So that a racked-in circuit breaker can be tripped by hand, a lever's leg draws this slide down 12 mm, and the slide presses on the trip latch's tail. It runs against an upright plate on two 7 mm shoulder screws, 170 mm apart, with shoulders 4.2 mm long; from the lower screw, the leg's underside is 41 mm below and its middle 27 mm off the plate, and the tail's top is 195.3 mm above and its middle 13 mm off the plate, reaching 25 mm behind the screws' line. Freeing the latch takes an estimated 2.6 N m, or 29 N at 90 mm from its axle, and a return spring, hung from a pin 110 mm above and 23 mm behind the lower screw and 50 mm long between pins at rest, adds up to 30 N; 2,000 slides a year go into indoor panels.

The slide links two points at different heights and different distances from the plate. One piece of 4 mm S235 does it: an 18 mm wide strip with a bent finger at each end. At 4 mm it runs under the 4.2 mm shoulders with 0.2 mm of play. Hot-rolled 4 mm sheet can come 0.2 mm thicker, which would jam the slide, so the sheet must measure 4.1 mm at most before plating.

Both fingers are 16 mm high and stand on edge, so the load doesn't try to open their bends. On the lower one, 29 + 30 = 59 N acts 23 mm from the strip, which gives 59 x 23 / 171 = 8 MPa.

At rest the upper finger stays 0.6 mm above the tail, so the slide can't disturb a latched breaker. The remaining 11.4 mm of stroke turns the latch by about 7°.

Two slots, 7.2 mm wide, guide the slide and allow 13 mm, 1 mm more than the stroke. Their lower ends stop it at the top. An ear behind the strip holds the spring's pin in a reamed 6 mm hole, straight below its anchor.

Laser cutting, bending and zinc plating complete it.

CAD program (OpenSCAD, mm):

```openscad
// Trip slide. Runs inside the left mechanism plate. The trip lever's leg lies on its toe; its spring holds both up.
// Drawn in the panel's coordinates, y to the rear and z up: the lower screw is at y = 184, z = 1030, and the plate's face at x = -56.

$fn = 96;

DOOR_X = 7;
BUTTON_X = DOOR_X - 50;
ROCKER = [230, 1275];
LATCH_ARM = 135;
LATCH_DROP = 33;
LATCHED = 15.6;
TRIP_AXLE = ROCKER + [
    -LATCH_ARM * cos(LATCHED) + LATCH_DROP * sin(LATCHED),
    -LATCH_ARM * sin(LATCHED) - LATCH_DROP * cos(LATCHED)
];
MECH_X = BUTTON_X - 13;  // inner face of the mechanism plate
TRIP_LEVER_X = -27;
TRIP_LEVER_AT = [38, 1000];
TRIP_T = 4;
TRIP_LEG_H = 22;
TRIP_SLIDE_Y = 184;
TRIP_SLIDE_Z = [1030, 1200];
TRIP_SLIDE_TRAVEL = 13;
TRIP_TAIL = [100, 18];
SLIDE_HOOK = [207, 1090];

face = MECH_X + 0.1;
y = TRIP_SLIDE_Y;
leg = TRIP_LEVER_AT[1];
finger = TRIP_AXLE[1] + TRIP_TAIL[1] + 1;
low = leg - 27;
top = finger + 16;
ear = SLIDE_HOOK;
slot_d = 7.2;
eps = 0.01;

function unit(v) = v / norm(v);

// Quarter arc in the square corner p, between its neighbours a and b.
function corner_arc(a, p, b, r, steps = $fn / 4) =
    let (u = unit(a - p), v = unit(b - p))
    [for (i = [0 : steps])
        let (t = 90 * i / steps)
        p + r * (u * (1 - sin(t)) + v * (1 - cos(t)))];

// A polygon with square corners; a third number rounds that corner.
module outline(corners) {
    n = len(corners);
    xy = [for (c = corners) [c[0], c[1]]];
    polygon([
        for (i = [0 : n - 1])
            each len(corners[i]) == 3
                ? corner_arc(xy[(i + n - 1) % n], xy[i], xy[(i + 1) % n], corners[i][2])
                : [xy[i]]
    ]);
}

// Extrudes a YZ profile along x.
module prism_x(start, end) {
    translate([start, 0, 0])
        rotate([90, 0, 90])
            linear_extrude(end - start)
                children();
}

// Sheet bent towards +x, at an inside radius of one thickness.
module folded(tip, start, end) {
    translate([0, 0, start])
        linear_extrude(end - start)
            outline([
                [face, y],
                [face, y + 17, 2 * TRIP_T],
                [tip, y + 17],
                [tip, y + 17 - TRIP_T],
                [face + TRIP_T, y + 17 - TRIP_T, TRIP_T],
                [face + TRIP_T, y]
            ]);
}

difference() {
    union() {
        prism_x(face, face + TRIP_T)
            outline([
                [y - 9, low, 3],
                [y + 9, low],
                [y + 9, ear[1] - 8, 2],
                [ear[0] + 8, ear[1] - 8, 5],
                [ear[0] + 8, ear[1] + 8, 5],
                [y + 9, ear[1] + 8, 2],
                [y + 9, top],
                [y - 9, top, 3]
            ]);
        folded(TRIP_LEVER_X + 7, low, leg - TRIP_LEG_H / 2);
        folded(BUTTON_X + 8, finger, top);
    }
    prism_x(face - eps, face + TRIP_T + eps) {
        for (z = TRIP_SLIDE_Z)
            translate([y, z + 0.1 + TRIP_SLIDE_TRAVEL / 2])
                hull()
                    for (side = [-1, 1])
                        translate([0, side * TRIP_SLIDE_TRAVEL / 2])
                            circle(d = slot_d);
        translate(SLIDE_HOOK)
            circle(d = 6);
    }
}
```
